Design the box in which a robot's harness meets the leads of a servo motor. Heights count from the end shield's rear face; x points from the shaft toward the harness. The shield has four lobes with flats 80.4 mm from the shaft, a 4 mm wall, and M5 threads at (±44, ±44). Leads and the screws of resolver and earth lie within x ±58 and y ±27, and must stay reachable from behind. Two plug brackets have M4 holes at x -4, y ±41 and ±55; their plugs end at x -2 and need 44 mm free ahead. The harness plate needs a 34 x 22 mm opening with two M4 threads 44 mm apart. A cover with four M5 screws closes the rear, and both share 54.2 mm of height. Expect splashes, dust and 3,000 pieces a year. The box must be earthed through its joints.

Thin walls, many holes and 3,000 a year point to die casting in A380, with 4 mm walls and 1° of draft. A slide forms the cable opening and the cores of its two threads. The box is 40 mm deep, which leaves 8 mm of wall or more beside the opening.

The floor has one large window, 124 x 58 mm with a 68 mm round in its middle, over leads and screws. With flats at 81 mm, the lobes' flanks leave 49 mm free ahead of each plug. Four lips reach 1.8 mm into the shield and locate the box.

Collars round the front screws are faced to 1.2 mm, so a 1.5 mm gasket is squeezed by a fifth and the screws clamp metal on metal. These collars and the cover's seats stay bare of paint and carry the earth. Two of the cover's screw bosses stand beside the opening and also hold the harness plate's threads.

The model, in build123d:

```python
"""Connection box.

z runs rearward along the shaft, from the motor's mounting face: the end shield's rear face, where the brief's heights start, lies at z = 143.8.
"""

import functools
import math
from build123d import *

DRAFT = 1  # outside faces, degrees
DIE_CAST_R = 0.8
FLANK = 60  # slope of a lobe's flank against its flat
LOBE_R, VALLEY_R = 7, 5
QUARTERS = (0, 90, 180, 270)
CLEAR = {4: 4.5, 5: 5.5, 6: 6.6}  # clearance holes
PITCH = {4: 0.7, 5: 0.8, 6: 1, 8: 1.25, 10: 1.5}
GASKET_GAP = 1.2
STOP_D = 8
SHIELD_END_Z = 143.8
SHIELD_REAR = (80.4, 38.6)
SHIELD_WALL = 4
BOX_Z, BOX_END_Z = SHIELD_END_Z + GASKET_GAP, 185
BOX_FLAT, BOX_HALF, BOX_WALL, BOX_FLOOR = 81, 39, 4, 4
BOX_EDGE = 1.2
BOX_EYE_D, BOX_EYE_REACH, BOX_EYE_W = 68, 62, 58  # opening in its floor, over the leads and the screws of resolver and earth
BOX_SCREW_AT = (44, 44)
LIP_L, LIP_W, LIP_T, LIP_PLAY = 3, 24, 2.5, 0.6  # locating lips
OPENING_Z, OPENING_SIZE, GLAND_SCREWS = 164, (34, 22), 44  # for the robot's gland plate
PAD_Z, PAD_D = 158, 9.5  # bosses on the box's floor
SPOT_D, SPOT = 8.5, 0.3  # collars and their seats are spot-faced and stay bare: they earth box and cover
NOTCH_SCREWS = [(-25, 73), (-25, -73)]
SUNK_SCREWS = [(72, 24), (72, -24)]  # their bosses also take the gland plate's blind threads
COVER_BOSS_D = 12
BRACKET_X, BRACKET_Y = -16, 48  # 49 lie free ahead of each receptacle, for the harness's plug and its leads
BRACKET_SCREW_X, BRACKET_SCREW_PITCH = 12, 14
COVER_TAP = (5, 11, 14)
PAD_TAP = (4, 9, 11)
GLAND_TAP = (4, 7, 8.5)


def tan(degrees):
    return math.tan(math.radians(degrees))


def polar(r, degrees):
    return r * math.cos(math.radians(degrees)), r * math.sin(math.radians(degrees))


def turned(point, degrees):
    """A point of the cross-section, turned about the shaft."""
    c, s = polar(1, degrees)
    return point[0] * c - point[1] * s, point[0] * s + point[1] * c


def at(z):
    return Plane.XY.offset(z)


def rounded(corners):
    """A flat face through corners (x, y) or (x, y, radius)."""
    face = Face(Wire.make_polygon([c[:2] for c in corners]))
    for x, y, *radius in corners:
        if radius and radius[0]:
            face = face.fillet_2d(radius[0], [face.vertices().sort_by_distance((x, y, 0))[0]])
    return face if face.normal_at().Z > 0 else -face


def draw_out(faces, z0, z1, taper=0, mode=Mode.ADD):
    """Extrudes faces from station z0 to z1, narrowing by the taper."""
    for face in faces.faces():
        face = at(z0) * (face if (face.normal_at().Z > 0) == (z1 > z0) else -face)
        extrude(face, amount=abs(z1 - z0), taper=taper, mode=mode)


def core(face, z0, z1, taper, radius, bosses=()):
    """The steel that forms a pocket from station z0 to its floor at z1, with the floor's edges rounded."""
    with BuildPart() as steel:
        draw_out(face, z0, z1, taper)
        if bosses:
            add(bosses, mode=Mode.SUBTRACT)
        fillet(rim(steel.part, z1), radius)
    return steel.part


def pins(points, d, z0, z1, taper=0):
    """Round bosses or core pins, of diameter d at station z0."""
    end = d - 2 * abs(z1 - z0) * tan(taper)
    planes = [Plane((x, y, z0), z_dir=(0, 0, z1 - z0)) for x, y in points]
    return [Solid.make_cone(d / 2, end / 2, abs(z1 - z0), p) if taper else Solid.make_cylinder(d / 2, abs(z1 - z0), p) for p in planes]


def bore(points, d, z0, z1):
    add(pins(points, d, z0, z1), mode=Mode.SUBTRACT)


def drilled(d, depth):
    """A blind hole down from z = 0, with the drill's point."""
    return Solid.revolve(Plane.XZ * rounded([(0, 0), (d / 2, 0), (d / 2, -depth), (0, -depth - d / 2 * tan(20))]), 360, Axis.Z)


def tapped(planes, tap):
    """Blind tapped holes into each plane's -z: the thread at its major diameter, then the tap drill and its point."""
    d, thread, depth = tap
    hole = drilled(d - PITCH[d], depth) + pins(AXIS, d, 0, -thread)
    add([plane * hole for plane in planes], mode=Mode.SUBTRACT)


def facing(points, z, way=1):
    return [Plane((x, y, z), z_dir=(0, 0, way)) for x, y in points]


def lobed(flat, half, inset=0, blocks=None, radius=3):
    """The body's outline: four flats, and a valley on each diagonal. blocks: {corner: (across, out)} takes a block off those of the eight corners, counted from the +x lobe's corner on the -y side."""
    flat, half = flat - inset, half - inset * tan(FLANK / 2)
    valley = half + (flat - half) / (1 + tan(FLANK))
    corners = []
    for k in range(8):
        if k in (blocks or {}):
            u, v = blocks[k]
            run = [(flat, u, radius), (v, u, radius), (v, half + (flat - v) / tan(FLANK), radius)]
        else:
            run = [(flat, half, max(LOBE_R - inset, radius))]
        run = run + [(valley, valley, VALLEY_R)] if k % 2 else [(x, -y, r) for x, y, r in run[::-1]]
        corners += [(*turned((x, y), k // 2 * 90), r) for x, y, r in run]
    return rounded(corners)


def eased(sketch, radius):
    """Rounds the outer corners of each face of a sketch."""
    faces = [Face(face.outer_wire().offset_2d(-radius).offset_2d(radius)) for face in sketch.faces()]
    return Sketch(faces)


def disc(d, centre=(0, 0)):
    return Face(Wire.make_circle(d / 2, Plane((*centre, 0))))


def finger(point, width, degrees, reach=30):
    """A boss at the point, with a web of its own width running off at that angle."""
    a, b, c, d, tip = [Vector(*point) + Vector(*turned(p, degrees)) for p in ((0, -width / 2), (reach, -width / 2), (reach, width / 2), (0, width / 2), (-width / 2, 0))]
    return Face(Wire([Edge.make_line(a, b), Edge.make_line(b, c), Edge.make_line(c, d), Edge.make_three_point_arc(d, tip, a)]))


def rim(part, z):
    """The edges that lie in the station z."""
    return part.edges().filter_by(lambda e: abs(e.bounding_box().min.Z - z) < 1e-3 and abs(e.bounding_box().max.Z - z) < 1e-3)


AXIS = [(0, 0)]
BOX_BOLTS = [turned(BOX_SCREW_AT, a) for a in QUARTERS]
COVER_BOLTS = NOTCH_SCREWS + SUNK_SCREWS
BRACKET_BOLTS = [(BRACKET_X + BRACKET_SCREW_X, s * BRACKET_Y + t * BRACKET_SCREW_PITCH / 2) for s in (1, -1) for t in (1, -1)]


def box_section(z):
    inset = (z - BOX_Z) * tan(DRAFT)
    return BOX_FLAT - inset, BOX_HALF - inset * tan(FLANK / 2)


def box_room(boss_d=(COVER_BOSS_D, COVER_BOSS_D)):
    """The opening under the cover, between its four screw bosses."""
    bosses = [finger(p, boss_d[0], math.copysign(90, p[1]) + math.copysign(20, p[1])) for p in NOTCH_SCREWS] + [finger(p, boss_d[1], 0) for p in SUNK_SCREWS]
    return eased(lobed(*box_section(BOX_END_Z), BOX_WALL) - bosses, 2.5)


def lips(reach, root=0):
    """Four lips that locate a casting inside the flats of the one ahead of it."""
    return Sketch([Face.make_rect(LIP_T + root, LIP_W, Plane((reach - LIP_PLAY - (LIP_T - root) / 2, 0, 0))).rotate(Axis.Z, a) for a in QUARTERS])


def stops(points, z, gap):
    """Collars under the face at z, with stock to face, through which the screws clamp metal on metal."""
    add(pins(points, STOP_D, z, z - gap - SPOT, 5))
    add(pins(points, CLEAR[5], z, z - gap - SPOT, -3), mode=Mode.SUBTRACT)


def opening_plane():
    """On the box's flat, in the middle of the cable opening, facing outward."""
    return Plane((box_section(OPENING_Z)[0], 0, OPENING_Z), x_dir=(0, 1, 0), z_dir=(1, 0, 0))


def opening_core():
    with BuildPart() as opening:
        with BuildSketch(opening_plane().offset(1)):
            RectangleRounded(*OPENING_SIZE, OPENING_SIZE[1] / 2 - 2)
        extrude(amount=-BOX_WALL - 3, taper=3)
        with BuildSketch(opening_plane().offset(1)):  # two pins core the gland plate's threads
            with GridLocations(GLAND_SCREWS, 0, 2, 1):
                Circle(1.5)
        extrude(amount=-GLAND_TAP[2] - 0.5, taper=1.5)
    return opening.part


@functools.cache
def box_casting():
    floor, opening = BOX_Z + BOX_FLOOR, opening_core()
    room = core(box_room(), BOX_END_Z, floor, DRAFT, DIE_CAST_R, pins(BRACKET_BOLTS, PAD_D, PAD_Z, floor, -3))
    with BuildPart() as box:
        draw_out(lobed(BOX_FLAT, BOX_HALF), BOX_Z, BOX_END_Z, DRAFT)
        fillet(rim(box.part, BOX_END_Z), 0.5)
        fillet(rim(box.part, BOX_Z), BOX_EDGE)
        add(room, mode=Mode.SUBTRACT)
        draw_out(lips(SHIELD_REAR[0] - SHIELD_WALL), BOX_Z, BOX_Z - LIP_L, 5)
        stops(BOX_BOLTS, BOX_Z, GASKET_GAP)
        draw_out(eased(disc(BOX_EYE_D) + Face.make_rect(2 * BOX_EYE_REACH, BOX_EYE_W), 5), floor, BOX_Z, 3, Mode.SUBTRACT)
        # the bosses are cored from both ends, and the pads from above
        add(pins(COVER_BOLTS, 3.8, BOX_END_Z, BOX_END_Z - COVER_TAP[1], 2), mode=Mode.SUBTRACT)
        add(pins(NOTCH_SCREWS, 6, BOX_Z, BOX_END_Z - COVER_TAP[2] - 3, 2) + pins(SUNK_SCREWS, 6, BOX_Z, OPENING_Z - 4.5, 2), mode=Mode.SUBTRACT)
        add(pins(BRACKET_BOLTS, 3, PAD_Z, PAD_Z - PAD_TAP[1], 2) + pins(BOX_BOLTS, CLEAR[5], BOX_Z, floor, -3), mode=Mode.SUBTRACT)
        add(opening, mode=Mode.SUBTRACT)
    return box.part


def gland_planes():
    return [opening_plane().shift_origin(opening_plane().from_local_coords((s * GLAND_SCREWS / 2, 0, 0))).offset(0.1) for s in (1, -1)]


with BuildPart() as box:
    add(box_casting())
    tapped(facing(COVER_BOLTS, BOX_END_Z), COVER_TAP)
    tapped(facing(BRACKET_BOLTS, PAD_Z), PAD_TAP)
    tapped(gland_planes(), GLAND_TAP)
    bore(COVER_BOLTS, SPOT_D, BOX_END_Z - SPOT, BOX_END_Z)
    bore(BOX_BOLTS, SPOT_D, SHIELD_END_Z, SHIELD_END_Z - SPOT)

result = box.part
```
